- Striking weight on the end of a knife's folding arm, for stunning fish: at least 40 g.
- The arm is a 2.5 mm hardened steel plate. Its end is 7.3 mm deep from outer to inner edge and is cut to the head's own outline. It has a 2.6 mm hole for a dowel, 142.8 mm along the arm from the pivot and 4.1 mm in from the outer edge. Blows push the head onto the inner edge.
- The arm's mid-plane is 1.55 mm from the handle's. Folded, the head lies behind the handle, which is 13.7 mm thick; it must not stand out past either face.
- Along the arm there is room from 130 to 174 mm from the pivot.
- When the arm flies open and stops, the head presses on it with about 105 N (15 N·m over 143 mm).
- It must never come off in use. Salt water and slime, no crevices that hold them.
- 1,000 a year.

A disc strikes alike at any point of its rim and can be turned from bar. In nickel silver, which is dense, does not rust and solders well, 24.5 mm across by 12 mm thick gives about 45 g. The 12 mm stays within the 13.7 mm handle. Edges are rounded to 2.5 mm.

A sawn slot takes the arm. It is 1.55 mm off the disc's middle, so the head is central on the handle although the arm is not. It is 2.6 mm wide and 7.35 mm deep, which leaves 0.05 mm for solder on each face and at the floor. Solder also closes the crevice.

The floor is 22 mm long, so the stopping force is only 105 / (22 × 2.5) = 2 MPa and does not rely on the solder.

A dowel through the arm keeps the head on. Its blind hole is 2.49 mm for a 2.5 mm press fit and 10 mm deep, leaving 2 mm of metal at the far face.

The model, in FreeCAD:

```python
"""Head. The origin is the disc's middle, 142.8 mm along the arm from the pivot; y runs from the arm's outer edge toward its inner one.

ARM_OUTER, NECK (the inner edge) and DOWEL_Y are heights from the pivot, not from the origin.
"""

import FreeCAD as App
import Part
from FreeCAD import Vector

LAYER, TOOL = 2.6, 2.5  # the gap in the handle that the arm folds into, and the arm's thickness
DIVIDER = 0.5  # the sheet on the handle's mid-plane, beside that gap
PRESS = 0.01
ARM_OUTER = -9.3
NECK = -2
HEAD_D = 24.5
HEAD_H = 12
HEAD_R = 2.5
SOLDER = 0.05
DOWEL_D = 2.5
DOWEL_L = 10
DOWEL_Y = -5.2
TOOL_Z = (DIVIDER + LAYER) / 2
HEAD_Y = ARM_OUTER + HEAD_D / 2
SLOT_FLOOR, DOWEL_AT = NECK + SOLDER - HEAD_Y, (0, DOWEL_Y - HEAD_Y)

head = Part.makeCylinder(HEAD_D / 2, HEAD_H, Vector(0, 0, -HEAD_H / 2))
head = head.makeFillet(HEAD_R, [e for e in head.Edges if isinstance(e.Curve, Part.Circle)])

# slot for the arm, set so that the head is central on the handle
slot = Part.makeBox(HEAD_D, HEAD_D, TOOL + 2 * SOLDER,
                    Vector(-HEAD_D / 2, SLOT_FLOOR - HEAD_D, -TOOL_Z - TOOL / 2 - SOLDER))

# blind hole for the dowel
dowel = Part.makeCylinder((DOWEL_D - PRESS) / 2, DOWEL_L, Vector(*DOWEL_AT, -HEAD_H / 2))

result = head.cut(slot).cut(dowel)
Part.show(result)
```
